Inside a robot joint this part takes the torque from the gear's thin steel cup to the output flange: 113 N m at peak, more in a crash. The datum is the gear-side face of a roller bearing's inner ring, Ø50 bore and 13 mm wide. The cup's boss, Ø32, seats 2 mm beyond that face, with eight M5 holes on Ø24 and four 3 mm dowels on Ø27. On the other side the flange bears on the ring's far face and has a recess, Ø50 × 4 mm, over this part's end. Eight M4 screws on Ø40, pulling up to 5.5 kN each, and two 3 mm dowels on the same circle join them. The ring must be clamped between the two. Screw heads round the gear leave Ø56.5 free. A Ø15 tube is pressed through the middle. 2,000 a year, running in grease.

The flange's screws pull this part against the bearing ring, so it needs a collar, and there is little room for one. The collar is Ø54, inside the screw heads, and 1.8 mm thick. The eight M4 screws load it with 44 kN, which is 44,000 / (π × 50 × 1.8) = 156 MPa in shear at its root, with bending on top. I therefore turn it from quenched and tempered 42CrMo4.

Bending sets both sizes. On a collar of Ø56 × 1.5 mm the ring, which has a 0.5 mm chamfer, would bear 1.75 mm from the root on average, and 280 N on each millimetre of root would make 6 × 280 × 1.75 / 1.5² = 1,307 MPa; at about 30 HRC the steel yields near 800 MPa. At Ø54 the ring bears 1.25 mm from the root, and with 1.8 mm of thickness bending is 6 × 280 × 1.25 / 1.8² = 648 MPa, or 702 MPa together with the shear. The ring keeps a face 1.5 mm wide to bear on, at 178 MPa. A thicker collar would push the cup off its seat 2 mm beyond the ring.

The body is Ø49.99, a close fit in the ring; with collar and seat the part is 18.7 mm long. It ends 0.3 mm short of the floor of the flange's recess, so the screws clamp the ring and not the shaft's end.

A raised seat, 0.2 mm high, lets only the cup's boss touch: the cup's floor round it moves less than 0.1 mm as the gear turns. A higher seat would take its height from the collar. The M5 threads enter from one side and the M4 from the other; both are blind, which keeps grease in. The dowel holes are reamed 3 mm and 4.6 mm deep.

The model, in CadQuery:

```python
"""Large output shaft. z points toward the gear; the datum, the gear-side face of the bearing's inner ring, is at z = -39."""

import math
import cadquery as cq

BAND_W = 9
LEAD_IN = 0.5
SLIP = 0.01
CLAMP_T = 5
SHAFT_COLLAR, SHAFT_PILOT = 2, 4
SHAFT_GAP = 0.3
PIN_D, PIN_L, PIN_ROOM, FLANGE_PINS = 3, 8, 0.6, 2  # the screws' grip carries the gear's peak torque from the flexspline to the flange, and these dowels what a crash adds
PITCH = {4: 0.7, 5: 0.8}

front = 62  # branch axis to the band at the output
gear = 20  # strain wave set
spline_pcd = 62
boss_d, boss_pcd = 32, 24
boss_screws, boss_thread = 8, 5  # the flexspline's screws
pin_pcd, boss_pins = 27, 4  # its dowels
flange_screws = 8
thread = 4  # of the output flange's screws
flange_pcd = 40
roller = (50, 80, 13)  # crossed roller bearing: bore, outside, width
tube_d = 15

pitch_d = 2.54 * gear
boss_t = round(pitch_d / 12, 1)
collar_d = spline_pcd - 8  # of the output shaft; the circular spline's screws pass it, and a wider collar would bend more

# stations along the axis
face = -front + BAND_W / 2 + 0.5
roller_z = face + CLAMP_T
shaft_z = roller_z - SHAFT_PILOT + SHAFT_GAP
cup_z = roller_z + roller[2] + SHAFT_COLLAR
boss_pin_depth = PIN_L + PIN_ROOM - boss_t + 0.2

FLANGE_PIN_DEPTH = PIN_L / 2 + PIN_ROOM
FLANGE_TAP = (7.5, 8.7)
BOSS_TAP = (7, 8.5)


def tan(a):
    return math.tan(math.radians(a))


def revolved(*corners):
    """Round piece from its half section: corners (r, z)."""
    return cq.Workplane("XZ").polyline(corners).close().revolve(360, (0, 0, 0), (0, 1, 0))


def tapped_holes(places, d, thread, drill):
    """Blind tapped holes that go in against each place's z."""
    core = (d - PITCH[d]) / 2
    hole = revolved((0, 1), (d / 2, 1), (d / 2, -thread), (core, -thread), (core, -drill), (0, -drill - core * tan(31))).val()
    return places.eachpoint(lambda loc: hole.moved(loc), True)


def plain_holes(places, d, depth):
    return places.circle(d / 2).extrude(-depth)


start, seat, bore = shaft_z, (roller[0] - SLIP) / 2, tube_d / 2
flange_end = cq.Plane(origin=(0, 0, start), xDir=(1, 0, 0), normal=(0, 0, -1))
boss_end = cq.Plane(origin=(0, 0, cup_z), xDir=(1, 0, 0), normal=(0, 0, 1))

# from quenched and tempered bar, about 30 HRC: its collar bears the pull of all the flange's screws
shaft = revolved(
    (bore, start + LEAD_IN),
    (bore + LEAD_IN, start),
    (seat - LEAD_IN, start),
    (seat, start + LEAD_IN),
    (seat, cup_z - SHAFT_COLLAR),
    (collar_d / 2, cup_z - SHAFT_COLLAR),
    (collar_d / 2, cup_z - 0.2),
    (boss_d / 2 + 0.2, cup_z - 0.2),  # a low step to the boss's seat leaves the collar its thickness
    (boss_d / 2, cup_z),
    (bore + 0.3, cup_z),
    (bore, cup_z - 0.3),
)
shaft = (
    shaft
    .cut(tapped_holes(cq.Workplane(flange_end).polarArray(flange_pcd / 2, 180 / flange_screws, 360, flange_screws), thread, *FLANGE_TAP))
    .cut(tapped_holes(cq.Workplane(boss_end).polarArray(boss_pcd / 2, 0, 360, boss_screws), boss_thread, *BOSS_TAP))
    .cut(plain_holes(cq.Workplane(flange_end).polarArray(flange_pcd / 2, 0, 360, FLANGE_PINS), PIN_D, FLANGE_PIN_DEPTH))
    .cut(plain_holes(cq.Workplane(boss_end).polarArray(pin_pcd / 2, 22.5, 360, boss_pins), PIN_D, boss_pin_depth))
)

result = shaft
```
